Datum, in mm: x back from the server's front face, y from its centre line, z up from its underside.

A server's cover hinges at the rear, and this latch holds its front end down on the +y side. Closing the cover must engage it. A finger pressing inwards from outside must free it, and nothing may stand beyond y 122.5.

It is fixed under the cover's roof, 0.8 thick with its underside at z 28.2, where the roof may be pierced. The cover's skirt spans y 118.7 to 119.5 and has an opening from x 154.2 to 169.8, z 13.7 to 25. Inside the skirt is the tray's wall, y 116.5 to 117.5. It is 25 high up to x 151 and 21.5 high behind x 153. Its window spans x 133.5 to 148.5, z 13 to 21. Inwards there is room to y 100, between x 130 and 210. Inside plastics must be flame-retardant. 100,000 a year.

The finger is outside the wall and the catch has to work from inside, so the latch reaches over the wall where it is low. One moulding in V0 PC-ABS does it all.

A foot under the roof carries two 2.4 mm studs, heat-staked flush into countersunk holes, and two gussets stiffen it. From x 180 an arm 3 mm thick runs forward inside the wall, 0.3 mm clear of it. Its barb is 12 mm long and stands 1.2 mm into the window, with a flat top under the window's upper edge at z 21. Below, the barb slopes back, so the closing cover springs it over the wall by itself.

Between barb and foot, a neck crosses the low wall with 0.6 mm to spare and carries a pad of 14 x 8.8 mm. The pad stands 1.6 mm proud of the skirt, to y 121.1. With a rigid root, freeing the barb would take about 12 N at the pad. The roof's give should lower that, and a trial must show it.

The part in FreeCAD (millimetres):

```python
"""Upper cover latch. An arm inside the tray's wall, with a barb that springs out into the wall's window. Its pad reaches over the wall and stands proud of the skirt."""

import math

import FreeCAD as App
import Part
from FreeCAD import Vector

WIDTH = 245
HEIGHT = 29
WALL_Y = 117.5
WALL_STEP, WALL_LOW = 151, 21.5  # behind the step the tray's wall is low, and the latch's neck crosses it
LATCH_X, LATCH_Z, LATCH_WINDOW = 141, 21, (15, 8)  # the barb bears on the window's upper edge
DRAFT = 0.5
STAKE_D = 2.4
COVER_T = 0.8
ROOF = HEIGHT - COVER_T
LATCH_Y, LATCH_T, LATCH_ROOT, LATCH_END, LATCH_STUDS = 113.2, 3, 180, 202, ((184.5, 110.5), (197.5, 110.5))
PAD_X, PAD_L, PAD_Y, PAD_Z = 162, 14, (118.9, 121.1), (15.5, 24.3)  # the latch's finger pad


def block(x, y, z):
    """A box between two values on each axis."""
    return Part.makeBox(x[1] - x[0], y[1] - y[0], z[1] - z[0], Vector(x[0], y[0], z[0]))


def drafted_block(x, y, z, radii):
    """A block that narrows downwards. The radii of its upright edges run counterclockwise from the far right one."""
    height = z[1] - z[0]
    inset = height * math.tan(math.radians(DRAFT))
    solid = Part.makeWedge(
        x[0], -z[1], y[0], y[0] + inset, x[0] + inset,
        x[1], -z[0], y[1], y[1] - inset, x[1] - inset,
    )
    solid.rotate(Vector(0, 0, 0), Vector(1, 0, 0), -90)
    sides = ((1, 1), (-1, 1), (-1, -1), (1, -1))
    for turn, (side, r) in enumerate(zip(sides, radii)):
        if r == 0:
            continue
        center = Vector(
            x[1] - r if side[0] > 0 else x[0] + r,
            y[1] - r if side[1] > 0 else y[0] + r,
            z[0],
        )
        corner = Part.makeBox(2 * r, 2 * r, height, center)
        rounded = Part.makeCone(r - inset, r, height, center, Vector(0, 0, 1), 90)
        for shape in (corner, rounded):
            shape.rotate(center, Vector(0, 0, 1), 90 * turn)
        solid = solid.cut(corner).fuse(rounded)
    return solid.removeSplitter()


def edges_along_y(solid, x, reach):
    """The edges along Y that lie within reach of x."""
    return [e for e in solid.Edges if e.BoundBox.YLength > 1 and abs(e.CenterOfMass.x - x) < reach]


def latch_tops():
    """The room over the latch's arm and pad, from the side."""
    tip = LATCH_X - LATCH_WINDOW[0]
    points = [(tip, LATCH_Z), (WALL_STEP - 2, LATCH_Z), (WALL_STEP + 2, PAD_Z[1]), (LATCH_ROOT - 1, PAD_Z[1]),
              (LATCH_ROOT, ROOF), (tip, ROOF), (tip, LATCH_Z)]
    profile = Part.makePolygon([Vector(x, 0, z) for x, z in points])
    tops = Part.Face(profile).extrude(Vector(0, WIDTH, 0))
    tops = tops.makeFillet(1, edges_along_y(tops, WALL_STEP, 2.1))
    return tops.makeFillet(1.5, edges_along_y(tops, LATCH_ROOT - 1, 0.1))


def latch_ramp(x, length, top, bottom):
    """A drafted wedge on the latch's arm, whose slope runs between two points (y, z)."""
    middle = LATCH_Y + LATCH_T / 2
    sections = []
    for width, (y, z) in ((length - 0.3, bottom), (length, top)):
        x0, x1 = x - width / 2, x + width / 2
        y0, y1 = min(y, middle), max(y, middle)
        sections.append(Part.makePolygon([
            Vector(x0, y0, z), Vector(x1, y0, z), Vector(x1, y1, z), Vector(x0, y1, z), Vector(x0, y0, z),
        ]))
    return Part.makeLoft(sections, True)


out, barb, low, foot = LATCH_Y + LATCH_T, LATCH_WINDOW[0] / 2 - 1.5, 14, LATCH_Y - 6
tip = LATCH_X - barb - 0.5

arm = drafted_block((tip, LATCH_END), (LATCH_Y, out), (low, ROOF), (0.5, 0.3, 0.5, 0))
latch = arm.cut(latch_tops())
latch = latch.fuse(block((LATCH_ROOT + 0.5, LATCH_END - 0.5), (foot, LATCH_Y + 1), (ROOF - 2, ROOF)))
latch = latch.fuse(latch_ramp(LATCH_X, 2 * barb, (WALL_Y + 0.2, LATCH_Z), (out - 0.4, LATCH_Z - 5.5)))  # barb
for x in (LATCH_ROOT + 1.8, LATCH_END - 1.8):  # gussets under the foot
    latch = latch.fuse(latch_ramp(x, 1.8, (foot, ROOF - 2), (LATCH_Y + 0.4, low + 3)))
latch = latch.fuse(block((PAD_X - 5, PAD_X + 5), (out - 1, PAD_Y[0] + 1), (WALL_LOW + 0.6, PAD_Z[1])))  # neck

pad = drafted_block((PAD_X - PAD_L / 2, PAD_X + PAD_L / 2), PAD_Y, PAD_Z, (0.8, 0.8, 0.8, 0.8))
latch = latch.fuse(pad)

for x, y in LATCH_STUDS:
    points = [(0, 0), (STAKE_D / 2, 0), (STAKE_D / 2, COVER_T - 0.5), (STAKE_D / 2 + 0.1, COVER_T - 0.5),
              (STAKE_D / 2 + 0.7, COVER_T + 0.1), (0, COVER_T + 0.1), (0, 0)]
    profile = Part.makePolygon([Vector(x + r, y, ROOF - 0.1 + h) for r, h in points])
    latch = latch.fuse(Part.Face(profile).revolve(Vector(x, y, 0), Vector(0, 0, 1), 360))

result = latch.removeSplitter()
Part.show(result)
```
